- The face that grippers bolt to, at the end of a palletizing robot.
- Datum: the output face of the reducer that turns it. The tool face lies 20 mm further out.
- Tool side, ISO 9409-1-63-4-M6: Ø80 outside, Ø40 H7 recess 6 deep, four M6 on Ø63, one Ø6 H7 pin hole on the same circle.
- Reducer side: Ø54 face, Ø14 centring bore 4 deep, six M5 threads on Ø28, a Ø4 hole for a locating pin at radius 21, midway between two of the threads.
- The fixed housing round it ends 4 mm out from the datum and is Ø82 outside, with a Ø72 bore. It has a notch 4 mm wide for a zeroing key.
- 157 N and 55 N·m at most; grippers are changed often.
- Wiped clean; 400 a year.

Grippers come and go, so the threads and the pin hole must not wear. That speaks for C45 steel over aluminium, with nickel against rust. All the main surfaces are round, so the part is turned and then drilled.

It steps from Ø54 at the reducer to a Ø80 disc, 12 thick. The disc starts 8 mm out, 4 mm clear of the fixed housing. The M6 holes lie outside the Ø54 step, so they can be tapped right through.

Six M5 screws go in from the tool side, with their heads sunk below the floor of the Ø40 recess. At 14 mm radius they must hold 55 / 0.014 = 3.9 kN by friction, which six high-strength M5 screws do. A 3 mm pilot centres the flange, and a Ø4 pin clocks it.

A notch 3 deep in the disc's back edge takes the zeroing key. It goes 4 mm in from the rim. The inner 2 mm is the round end that a 4 mm cutter leaves; the outer 2 mm is the full 4 wide, so a square 4 mm key enters. A notch only 1.5 mm in would lie wholly within the round end, 3.85 wide at the rim, and keep the key out. The key lies in the housing's notch too, so the housing's designer is asked to cut that one 4 wide right through the 5 mm wall.

CAD program (OpenSCAD, mm):

```openscad
// Tool flange. z runs toward the tool; the datum, the reducer's output face, lies at z = 56, and the tool face at z = 76.

$fn = 96;
eps = 0.01;

FLANGE_Y = -76;
FIT = 0.03;  // taken off a spigot or pin that slides into a bore
CLEARANCE_M5 = 5.5;
DRILL_POINT = 140;  // angle of the drill's point

WAVE_OUTPUT_D = 54;
WAVE_PILOT_D = 14;
WAVE_OUTPUT_PCD = 28;
WAVE_Y = -56;  // output face of the reducer; its z has the opposite sign, as has that of the tool face, FLANGE_Y
TOOL_D = 80;
TOOL_H = 12;
// a key laid in the notches of the fixed housing and the flange zeroes the flange; the round end at NOTCH_R leaves 2 mm of full width at the rim
NOTCH_W = 4;
NOTCH_R = 36;
NOTCH_DEPTH = 3;

SUNK_M5 = [9.5, 5.5];  // diameter, depth

// tool face to ISO 9409-1-63-4-M6
TOOL_PCD = 63;
TOOL_HOLE_D = 6;
TOOL_RECESS = [40, 6];  // diameter, depth
TOOL_PILOT_H = 3;
WAVE_DOWEL_ANGLE = 30;
WAVE_DOWEL_D = 4;
WAVE_DOWEL_R = 21;
WAVE_DOWEL_DEPTH = 6;
TOOL_FLOOR = -FLANGE_Y - TOOL_RECESS[1];

module circle_of(pcd, count, start = 0) {
    for (k = [0 : count - 1])
        rotate([0, 0, start + 360 * k / count])
            translate([pcd / 2, 0, 0])
                children();
}

// The turned piece, drawn as (radius, z).
module tool_flange() {
    pilot_r = (WAVE_PILOT_D - FIT) / 2;
    output_r = WAVE_OUTPUT_D / 2;
    tool_r = TOOL_D / 2;
    recess_r = TOOL_RECESS[0] / 2;
    pilot_z = -WAVE_Y - TOOL_PILOT_H;
    back_z = -FLANGE_Y - TOOL_H;

    rotate_extrude($fn = 192)
        polygon([
            [0, pilot_z],
            [pilot_r - 0.5, pilot_z], [pilot_r, pilot_z + 0.5],
            [pilot_r, -WAVE_Y],
            [output_r - 0.5, -WAVE_Y], [output_r, -WAVE_Y + 0.5],
            [output_r, back_z],
            [tool_r - 1, back_z], [tool_r, back_z + 1],
            [tool_r, -FLANGE_Y - 1], [tool_r - 1, -FLANGE_Y],
            [recess_r + 0.5, -FLANGE_Y], [recess_r, -FLANGE_Y - 0.5],
            [recess_r, TOOL_FLOOR],
            [0, TOOL_FLOOR]
        ]);
}

// On the +y side, from z toward the tool.
module zero_notch(z) {
    translate([0, 0, z - eps])
        linear_extrude(NOTCH_DEPTH + eps)
            hull()
                for (y = [NOTCH_R + NOTCH_W / 2, NOTCH_R + 12 - NOTCH_W / 2])
                    translate([0, y]) circle(d = NOTCH_W);
}

module tool_hole() {
    translate([0, 0, -FLANGE_Y - TOOL_H - 1])
        cylinder(d = TOOL_HOLE_D, h = TOOL_H + 2);
}

module tool_bolt() {
    translate([0, 0, -WAVE_Y - 1])
        cylinder(d = CLEARANCE_M5, h = TOOL_FLOOR + WAVE_Y + 2);
    translate([0, 0, TOOL_FLOOR - SUNK_M5[1]])
        cylinder(d = SUNK_M5[0], h = SUNK_M5[1] + 1);
}

// A reamed blind hole, with the drilled core and its point behind.
module tool_dowel() {
    r = WAVE_DOWEL_D / 2;
    core = (WAVE_DOWEL_D - 0.2) / 2;
    drilled = WAVE_DOWEL_DEPTH + 1.5;

    translate([0, 0, -WAVE_Y])
        rotate_extrude()
            polygon([
                [0, -1], [r, -1],
                [r, WAVE_DOWEL_DEPTH], [core, WAVE_DOWEL_DEPTH],
                [core, drilled],
                [0, drilled + core / tan(DRILL_POINT / 2)]
            ]);
}

difference() {
    tool_flange();
    zero_notch(-FLANGE_Y - TOOL_H);
    circle_of(TOOL_PCD, 4, 45) tool_hole();  // tapped M6
    circle_of(TOOL_PCD, 1) tool_hole();  // reamed
    circle_of(WAVE_OUTPUT_PCD, 6) tool_bolt();
    circle_of(2 * WAVE_DOWEL_R, 1, WAVE_DOWEL_ANGLE) tool_dowel();
}
```
